- Body-side half of a toy robot's right forearm and closed fist, which holds a toy blaster. It should look like a metal gauntlet.
- Datum: elbow axis and the forearm's middle plane.
- Elbow: a fork with an 11.1 mm gap, guide rings 5.4 mm either side of the plane and a 7 mm axle, whose full width ends 3.9 mm from the plane on the body's side. An O-ring 7 × 1.5 mm on the axle, centred on the plane, needs 18 % squeeze. The forearm turns 90°.
- Outer half: posts for 2.2 × 6.5 mm screws, 9.5 mm behind and 21 mm below the axis, and 5 mm ahead and 68.8 mm below.
- Blaster grip: a bar 10.4 mm wide, entering from the front between 63 and 74.6 mm below the axis. A 7.15 mm hole crosses it at the lower post.
- Two 0.8 mm wires run from the elbow's top to the grip.
- Loads: 67 N pull, 0.45 N m twist.
- 100,000 a year.

Wires, O-ring and blaster all have to be laid in, so the forearm is split down its middle. This half is an ABS shell with 1.5 mm walls that leaves its mould sideways.

At the top is half of the elbow's tongue, 5.3 mm thick. It holds half of the O-ring's groove, 9.45 mm across, which leaves 1.22 mm for the cord. Beside it a 7.2 mm bore bears on the axle over 2.9 mm, as the axle's full width ends short of the tongue's face. The outer half bears over 4.2 mm. With both halves sharing, 67 N presses on them with 67 / ((2.9 + 4.2) × 7) = 1.3 MPa. A slot in the tongue's top lets the wires in.

The lower screw boss, 7 mm across, passes through the hole in the blaster's grip. One screw closes the fist and locks the blaster in it. The opening for the grip has 0.1 mm of clearance.

Fingers, thumb and two rings are moulded on the outside. Silver paint gives the metal look, with pivots and seats masked to keep their fits.

The part in build123d (millimetres):

```python
"""Right inner forearm. The elbow axis runs along x through y = -3, z = 155, and the middle plane is x = 0. The body is toward +x, the front toward -y, and z is up."""

import math
from functools import cache, reduce
from build123d import *

ELBOW = (-3, 155)
WALL, DRAFT, CORE_DRAFT = 1.5, 1, 0.6
FAR = 60  # runs clear through any piece
SMALL = (2.2, 6.5, 4.2, 1.8, 1.75, 2.5, 4.2, 4.7, 7)
SPIGOT, SCREW_FLOOR = 1, 1.4  # a post's end locates in the other half; the head bears behind this floor
RING_GROOVE = 2
ELBOW_AXLE = 7
ELBOW_SEAT = 9.45
TONGUE_HALF = 5.3
TONGUE_R = 9.5
TONGUE_NECK = 8.3
RIGHT_FOREARM = [(0, 93), (12.2, 93.3), (12.3, 102, 6), (16, 111, 6), (16.4, 138.5), (9, 143.9), (0, 144.1)]
RIGHT_RINGS, RIGHT_SCREWS = [(18, 133.4, 137.6), (17.3, 129.6, 131.6)], [(6.5, 134), (-8, 86.2)]
FIST, FIST_HALF, FINGERS = [(-14, 99.5, 7), (-21, 92, 7), (-20, 70, 12), (8, 69, 13), (11.5, 90, 8), (7, 99.5, 7)], 14.6, (-16.5, -8.6, -0.7, 7.2)
SHIELD_SEAT = 13.3
GRIP = (-40, -2, 80.4, 92, 5.2)


def spot(axis, u, v, h):
    """The point at height h along the axis; u and v are the other two coordinates in the order x, y, z."""
    return Vector({"x": (h, u, v), "y": (u, h, v), "z": (u, v, h)}[axis])


def tan(degrees):
    return math.tan(math.radians(degrees))


def swung(point, degrees, about=(0, 0)):
    c, s = math.cos(math.radians(degrees)), math.sin(math.radians(degrees))
    u, v = point[0] - about[0], point[1] - about[1]
    return about[0] + u * c - v * s, about[1] + u * s + v * c


def rect(u0, u1, v0, v1, r=0):
    return [(u0, v0, r), (u1, v0, r), (u1, v1, r), (u0, v1, r)]


def around(u, v, wide, high, r=0):
    return rect(u - wide / 2, u + wide / 2, v - high / 2, v + high / 2, r)


def flipped(corners):
    return [(-c[0], *c[1:]) for c in corners]


def stroke(a, b, wide, r=0):
    """The outline of a straight line of that width."""
    way = math.degrees(math.atan2(b[1] - a[1], b[0] - a[0]))
    return [(*swung(c[:2], way, a), r) for c in rect(a[0] - wide / 2, a[0] + math.dist(a, b) + wide / 2, a[1] - wide / 2, a[1] + wide / 2)]


def outlines(place, corners, levels):
    """Sketches of the corners (u, v, radius), one for each level (height, inset)."""
    points, radii = [Vector(*c[:2]) for c in corners], [c[2] if len(c) > 2 else 0 for c in corners]
    count = len(points)
    ways = [(points[(k + 1) % count] - points[k]).normalized() for k in range(count)]
    hand = math.copysign(1, sum(points[k - 1].cross(points[k]).Z for k in range(count)))
    turns = [math.atan2(ways[k - 1].cross(ways[k]).Z, ways[k - 1].dot(ways[k])) for k in range(count)]
    inward = [Vector(-w.Y, w.X) * hand for w in ways]
    wires = []
    for h, inset in levels:
        moved = [points[k] + (inward[k - 1] + inward[k]) * (inset / (1 + math.cos(turns[k]))) for k in range(count)]
        lead = [max(r - inset * math.copysign(1, turn * hand), 0.2) * abs(math.tan(turn / 2)) if r else 0 for r, turn in zip(radii, turns)]
        room = [min(1, ((moved[k] - moved[k - 1]).length - 0.1) / (lead[k - 1] + lead[k] + 1e-9)) for k in range(count)]
        lead = [lead[k] * min(room[k], room[(k + 1) % count]) for k in range(count)]
        edges, at = [], lambda p: place(p.X, p.Y, h)
        for k in range(count):
            start, end = moved[k] - ways[k - 1] * lead[k], moved[k] + ways[k] * lead[k]
            edges.append(Edge.make_line(at(moved[k - 1] + ways[k - 1] * lead[k - 1]), at(start)))
            if radii[k]:
                crown = moved[k] + (ways[k] - ways[k - 1]).normalized() * (lead[k] * abs(math.tan(turns[k] / 4)))
                edges.append(Edge.make_three_point_arc(at(start), at(crown), at(end)))
        wires.append(Wire(edges))
    return wires


def stack(axis, corners, levels):
    """An outline lofted straight from level to level (height, inset)."""
    return Solid.make_loft(outlines(lambda u, v, h: spot(axis, u, v, h), corners, levels), ruled=True)


def pad(axis, corners, h0, h1, inset=0, draft=DRAFT, edge=0, bevel=0):
    """An outline extruded from h0 to h1, narrowing by the draft. The far edge is rounded or bevelled; an inset thins sides and far face alike."""
    way = math.copysign(1, h1 - h0)
    h1, edge, bevel = h1 - way * inset, edge and max(edge - inset, 0.3), bevel and max(bevel - 0.6 * inset, 0.3)
    lean = inset + (abs(h1 - h0) - bevel) * tan(draft)
    solid = stack(axis, corners, [(h0, inset), (h1 - way * bevel, lean), *[(h1, lean + bevel)] * bool(bevel)])
    return solid.fillet(edge, solid.faces().sort_by(Axis((0, 0, 0), spot(axis, 0, 0, way)))[-1].edges()) if edge else solid


def prism(axis, corners, h0, h1, inset=0):
    return Solid.extrude(Face(outlines(lambda u, v, h: spot(axis, u, v, h), corners, [(h0, inset)])[0]), spot(axis, 0, 0, h1 - h0))


def beyond(axis, side, h=0):
    """All that lies on that side of height h."""
    return prism(axis, rect(-300, 300, -300, 300), h, h + side * 300)


def turned(axis, u, v, profile, inset=0, seam=203):
    """A profile (radius, height, corner radius) revolved about the line through u, v; its two ends are closed to that line."""
    profile = [(c[0] or 1, *c[1:]) for c in profile]  # a cone ends in a small flat
    whole = [*profile, *flipped(profile[::-1])]
    flat = Face(outlines(lambda r, h, _: Vector(r, h), whole, [(0, inset)])[0]).split(Plane.YZ)
    out, along = spot(axis, *swung((1, 0), seam), 0), spot(axis, 0, 0, 1)
    return Solid.revolve(Plane(spot(axis, u, v, 0), out, out.cross(along)) * flat, 360, Axis(spot(axis, u, v, 0), along))


def peg(axis, u, v, d, h0, h1, draft=CORE_DRAFT, tip=0, dome=0):
    """A round pin, d across at h0 and narrowing to h1, with a chamfered or rounded tip."""
    way, r = math.copysign(1, h1 - h0), d / 2 - abs(h1 - h0) * tan(draft)
    end = [(r, h1 - way * tip), (r - tip, h1)] if tip else [(r, h1, dome)]
    return turned(axis, u, v, [(d / 2, h0), *end])


def united(*solids):
    return reduce(lambda whole, solid: whole.fuse(solid), solids)


def less(solid, *tools):
    return reduce(lambda rest, tool: rest.cut(tool), tools, solid)


def remove(*solids):
    """Cuts each in turn from the piece that is being built."""
    for solid in solids:
        add(solid, mode=Mode.SUBTRACT)


def bosses(axis, side, places, screw=SMALL, h=0):
    """The towers round the screw wells."""
    return [peg(axis, *p, screw[8], h or -side * 0.2, h + side * FAR, -CORE_DRAFT) for p in places]


def wells(axis, side, places, screw=SMALL, h=0):
    """Well for the head, clearance hole, and the seat for the post's spigot."""
    seat, bore, well = screw[6] / 2, screw[5] / 2, screw[7] / 2
    profile = [(seat + 0.05, -0.5), (seat + 0.05, SPIGOT), (bore, SPIGOT), (bore, SPIGOT + SCREW_FLOOR), (well, SPIGOT + SCREW_FLOOR),
               (well + FAR * tan(CORE_DRAFT), FAR)]
    return [turned(axis, *p, [(r, h + side * k) for r, k in profile]) for p in places]


def bearing(axis, u, v, d, h0, h1):
    return peg(axis, u, v, d, h0, h1, 0)


def tongue(side, inset):
    (y, z), neck = ELBOW, TONGUE_NECK
    return [pad("x", rect(y - neck, y + neck, 139, z - 2), -side * (1 + inset), side * (TONGUE_HALF - 0.1), inset),
            turned("x", y, z, [(TONGUE_R + 0.05, -side * (1 + inset)), (TONGUE_R - 0.05, side * TONGUE_HALF)], inset)]


def elbow_eye(side):
    return peg("x", *ELBOW, ELBOW_SEAT + 2.2, -side * 0.2, side * 9, -DRAFT)


def elbow_bore(side):
    return peg("x", *ELBOW, ELBOW_AXLE + 0.2, side * 0.5, side * 9, -CORE_DRAFT)


def elbow_seat(side):
    """Half the groove of the elbow's O-ring."""
    return bearing("x", *ELBOW, ELBOW_SEAT, -side, side * (RING_GROOVE / 2 + 0.05))


def round_forearm(profile, side, inset=0):
    return turned("z", 0, ELBOW[0], profile, inset, 180 if side > 0 else 0)


def hoop(radius, low, top, side):
    return round_forearm([(5, low - 0.5), (radius, low), (radius + 0.05, top), (5, top + 0.5)], side)


def fist(side, inset):
    return pad("x", FIST, -side * (1 + abs(inset)), side * FIST_HALF, inset, edge=6.2)


@cache
def right_forearm_skin(side, inset):
    """The outer half has the flat that the shield is cemented to."""
    y = ELBOW[0]
    flat = [pad("x", [(y - 12, 105), (y + 12, 105), (y + 14.6, 113), (y + 14.6, 138), (y - 14.6, 138), (y - 14.6, 113)], 1.2 + inset, -SHIELD_SEAT,
                inset)] * (side < 0)
    return united(round_forearm(RIGHT_FOREARM, side, inset), fist(side, inset), *tongue(side, inset), *flat)


def right_forearm_openings(side):
    """For the blaster's grip, and for its wires at the top of the tongue."""
    y, z = ELBOW
    return [pad("x", rect(-30, -12, GRIP[2] - 0.1, GRIP[3] + 0.1), -side, side * (GRIP[4] + 0.1)),
            pad("x", rect(y - 4.5, y + 4, z + 6.5, z + 12), -side, side * 1.8)]


def right_forearm_half(side, towers):
    y = ELBOW[0]
    with BuildPart() as forearm:
        add(right_forearm_skin(side, 0))
        add([fist(side, -1.3) & pad("x", [(u - 3.4, 60), (u + 3.4, 60), (u + 3.4, 79, 3), (u - 3.4, 79, 3)], -side * 0.3, side * 20, draft=CORE_DRAFT)
             for u in FINGERS])
        add(pad("x", rect(y - 17.5, y - 14, 112, 138), -side * 0.5, side * 2.2, draft=3))  # rib along the seam
        if side > 0:
            add([hoop(*ring, side) for ring in RIGHT_RINGS])
            add(fist(side, -1.6) & pad("x", [(-23, 80.5), (-14, 80.5, 2), (-11.5, 97, 3), (-19, 97)], -0.2, 20))  # thumb
            add(round_forearm([(16.7, 112), (17.1, 128)], side)
                & pad("x", [(y - 13.5, 112.5), (y - 5, 112.5), (y - 5, 120), (y - 8, 123), (y - 8, 127.5), (y - 13.5, 127.5)], 3, 25))
            add([prism("x", around(y - 9.5, z, 4.5, 0.8), 3, 25).cut(round_forearm([(16.3, 110), (16.5, 128)], side)) for z in (114.6, 116.8, 119)],
                mode=Mode.SUBTRACT)
            seams = [((y - 4.5, 120), (y + 8, 119)), ((y + 8, 113), (y + 8, 127.5))]
            remove(*(prism("x", stroke(a, b, 0.6), 3, 25).cut(round_forearm(RIGHT_FOREARM, side, 0.3)) for a, b in seams))
        remove(less(right_forearm_skin(side, WALL), elbow_eye(side), *towers), beyond("x", -side), elbow_bore(side), elbow_seat(side),
               *right_forearm_openings(side))
    return forearm.part


@cache
def make_right_forearm_inner():
    with BuildPart() as forearm:
        add(right_forearm_half(1, bosses("x", 1, RIGHT_SCREWS)))
        add(wells("x", 1, RIGHT_SCREWS), mode=Mode.SUBTRACT)
    return forearm.part


result = make_right_forearm_inner()
```
